- Carries the cruise motor in a drone's tail cone.
- The motor bolts to its rear face: four M4 screws on a 32 mm circle, put in from the front. They are 14 mm long and the motor takes 6 mm of thread.
- The motor's leads pass forward 20 mm from the axis, midway between two of those screws.
- It slides from behind into a nylon collar with a 66.2 mm bore, up to a lip with a 56 mm opening.
- Four M4 screws come radially through the collar, in line with the motor screws, and reach in to 26.5 mm from the axis.
- Loads: about 85 N of thrust, forward onto the lip; 2.7 N m of torque; vibration at 117 Hz.
- Outdoors, -15 to 40 °C.
- 100 a year.

Motor screws and collar screws lie on the same four radii, so material is needed only there. That makes a cross, with open quarters for the leads and for air.

The thickness follows from the screws. A radial M4 thread in an 8 mm plate keeps 2 mm of metal on each side, and 14 mm screws then enter the motor by 6 mm. The arms are 12 mm wide, which leaves 3.75 mm beside each motor hole.

The arms end on a 66 mm circle, 0.1 mm clear of the collar, and rest on the lip over their last 5 mm. Thrust goes straight into the lip: 21 N per arm × 14.5 mm gives 4 MPa at the motor hole. The radial screws take the torque, about 20 N each.

It is milled from 7075-T6 plate, as a laser would leave fine cracks along the edges of this alloy, then drilled and tapped in a jig. The radial threads are 9 mm deep, and the screws use 6.5 mm of them. The inner corners are rounded to 4 mm against fatigue.

The model, in FreeCAD:

```python
"""Cross mount."""

import math
import FreeCAD as App
import Part
from FreeCAD import Vector

MOTOR_CIRCLE = 32
CROSS_THICK = 8
CROSS_D = 66
CROSS_THREAD = 9

Z = Vector(0, 0, 1)


def circle_of(diameter, count=4, start=45):
    return [(diameter / 2 * math.cos(a), diameter / 2 * math.sin(a)) for a in (math.radians(start + 360 * k / count) for k in range(count))]


FIREWALL_SCREWS = [App.Rotation(Z, turn).multVec(Vector(1, 0, 0)) for turn in range(45, 360, 90)]  # directions along each arm


def rod(direction, diameter, start, end):
    """A cylinder along an arm, at mid thickness."""
    base = Vector(0, 0, CROSS_THICK / 2) + direction * min(start, end)
    return Part.makeCylinder(diameter / 2, abs(end - start), base, direction)


CROSS_HOLES = [((0, 0), 10), *((spot, 4.5) for spot in circle_of(MOTOR_CIRCLE))]


def cross_body():
    length, width = CROSS_D + 2, 12
    bar = Part.makeBox(length, width, CROSS_THICK, Vector(-length / 2, -width / 2, 0))
    arms = [bar.rotated(Vector(0, 0, 0), Z, turn) for turn in (45, -45)]
    cross = arms[0].fuse(arms[1]).removeSplitter()
    # the four upright edges where the arms meet
    inner = [e for e in cross.Edges if math.hypot(e.CenterOfMass.x, e.CenterOfMass.y) < width]
    cross = cross.makeFillet(4, inner)
    return cross.common(Part.makeCylinder(CROSS_D / 2, CROSS_THICK))


part = cross_body()
for (x, y), d in CROSS_HOLES:
    part = part.cut(Part.makeCylinder(d / 2, CROSS_THICK + 2, Vector(x, y, -1)))
for screw in FIREWALL_SCREWS:
    part = part.cut(rod(screw, 4, CROSS_D / 2 - CROSS_THREAD, CROSS_D))  # M4
    part = part.cut(rod(screw, 3.3, CROSS_D / 2 - CROSS_THREAD - 1.5, CROSS_D))

result = part
Part.show(result)
```
